On each of the two swivels of a water cannon, a part must clamp a stack of bearings and gear parts on a stainless hollow shaft, and come off again when the bearings are changed. The shaft has an M75 × 1.5 thread, full from 0.9 to 6.3 mm beyond the last bearing's face; that bearing's inner ring may be touched only inside 82 mm diameter, and the surrounding bore is 88 mm across and 8.1 mm deep from the same face. Water pressure loads the part with 4.6 kN along the shaft, in grease, and 600 are needed a year.

The thread must come undone after years on stainless steel, so the ring is phosphor bronze: a stainless ring could gall. It is turned from tube, with clamping face and thread cut in one chucking to keep them square.

At 7 mm thick it engages all 5.4 mm of full thread. Counting half the thread cylinder, π × 75 × 5.4 / 2 = 636 mm², the load gives 7.2 MPa in shear. Nothing in the ring's shape keeps it from working loose as the swivel turns to and fro, so it is set in thread lock, on threads cleaned of grease. A low-strength grade lets it come off again.

The outside is 84 mm, 2 mm clear of the bore all round. A 1 mm chamfer brings the clamping face down to 82 mm, so it stays on the bearing's inner ring. Four notches for a pin spanner cut 2 mm into the rim from the far side. They stop halfway through, leaving the clamping face whole.

CAD program (build123d, mm):

```python
"""Lock ring."""

import math
from build123d import *

BEARING_D = 75
LOCK_D, LOCK_W, NOTCH_W, NOTCH_DEEP, NOTCH_L, NOTCHES = 84, 7, 6, 2, 3.5, 4
LOCK_OUT = [(LOCK_D, 0, 1), (LOCK_D, LOCK_W, 0.5)]
LOCK_IN = [(BEARING_D, 0, 0.3), (BEARING_D, LOCK_W, 0.3)]


def outline(profile, end=0):
    """(radius, z) points with the chamfers cut; end is -1 where the end faces run inward, 1 outward."""
    points = [(p[0] / 2, p[1]) for p in profile]
    points = [(points[0][0] + end, points[0][1]), *points, (points[-1][0] + end, points[-1][1])]
    out = []
    for before, (r, z), after, p in zip(points, points[1:], points[2:], profile):
        if len(p) == 2:
            out.append((r, z))
            continue
        for toward in (before, after):
            run = math.dist(toward, (r, z))
            out.append((r + (toward[0] - r) * p[2] / run, z + (toward[1] - z) * p[2] / run))
    return out


def section(outside, inside=None, grooves=()):
    """Half section of a turned piece."""
    inside = inside or [(0, outside[0][1]), (0, outside[-1][1])]
    with BuildSketch(Plane.XZ) as half:
        Polygon(*outline(outside, -1), *outline(inside, 1)[::-1], align=None)
        for root, mouth, z, width in grooves:
            with Locations(((root + mouth) / 4, z + width / 2)):
                Rectangle(abs(root - mouth) / 2, width, mode=Mode.SUBTRACT)
    return half.sketch


def ring_of(pcd, count, first):
    return [(pcd / 2 * math.cos(a), pcd / 2 * math.sin(a)) for a in (math.radians(first + 360 * k / count) for k in range(count))]


with BuildPart() as ring:
    revolve(section(LOCK_OUT, LOCK_IN), Axis.Z)
    with Locations(*[(x, y, LOCK_W) for x, y in ring_of(LOCK_D + NOTCH_W - 2 * NOTCH_DEEP, NOTCHES, 0)]):  # for a pin spanner
        Hole(NOTCH_W / 2, NOTCH_L)

result = ring.part
```
